Control wires reach a contactor's coil through two of these terminals. Each takes one or two wires of 1 to 2.5 mm², tightened from the front. At 220 V it carries up to 5 A for a moment as the magnet closes (1,100 VA / 220 V), and under 0.3 A after that.

Measure from the screw's axis. The screw is M3.5 x 7 with 0.6 mm pitch, and it presses a square wire clamp, 8.2 x 8.2 x 1 mm. The terminal lies in a plastic seat on the bobbin, 2.9 mm deep, with walls 4.1 mm left of the axis and 3.9 mm above. Its right is open; below, a crossbar lies 12 mm down. A plastic stud of 2.3 mm stands 6.5 mm below the axis; its head is formed to 4 mm across. The coil's lead comes up from below and is soldered on.

Yearly quantity: 60,000.

The strip has to be a nut, a contact face and a solder tag at once. Brass C260 blanks cleanly, takes a thread and solders well, and tin plating keeps it solderable.

Thickness follows from the thread: 3 mm gives five turns of 0.6 mm pitch. It also stands 0.1 mm above the 2.9 mm seat, so the clamp presses the wires on metal and not on plastic.

The outline is 8 x 14.8 mm, which leaves 0.1 mm to the seat's walls. The stud's hole is 2.5 mm. That is less than the strip's thickness and would be hard on a punch, so both holes are drilled after blanking. The stud's head clears the wire clamp by 0.4 mm.

The tail ends 11 mm below the screw. That leaves 2.5 mm beyond the stud's head for the soldered lead, and 1 mm to the crossbar. The corners have a 1.5 mm radius.

The part in FreeCAD (millimetres):

```python
"""Coil terminal."""

import FreeCAD as App
import Part
from FreeCAD import Vector

TERMINAL_W, TERMINAL_T, TERMINAL_TOP, TAIL_END, COIL_SCREW_D = 8, 3, 3.8, 11, 3.5
STUD_HOLE = 2.5
STUD_BELOW = 6.5

terminal = Part.makeBox(TERMINAL_W, TAIL_END + TERMINAL_TOP, TERMINAL_T, Vector(-TERMINAL_W / 2, -TAIL_END, 0))
corners = [e for e in terminal.Edges if e.BoundBox.ZLength > TERMINAL_T / 2]
terminal = terminal.makeFillet(1.5, corners)

coil_screw_hole = Part.makeCylinder(COIL_SCREW_D / 2, TERMINAL_T + 2, Vector(0, 0, -1))
stud_hole = Part.makeCylinder(STUD_HOLE / 2, TERMINAL_T + 2, Vector(0, -STUD_BELOW, -1))
terminal = terminal.cut(coil_screw_hole).cut(stud_hole)

result = terminal
Part.show(result)
```
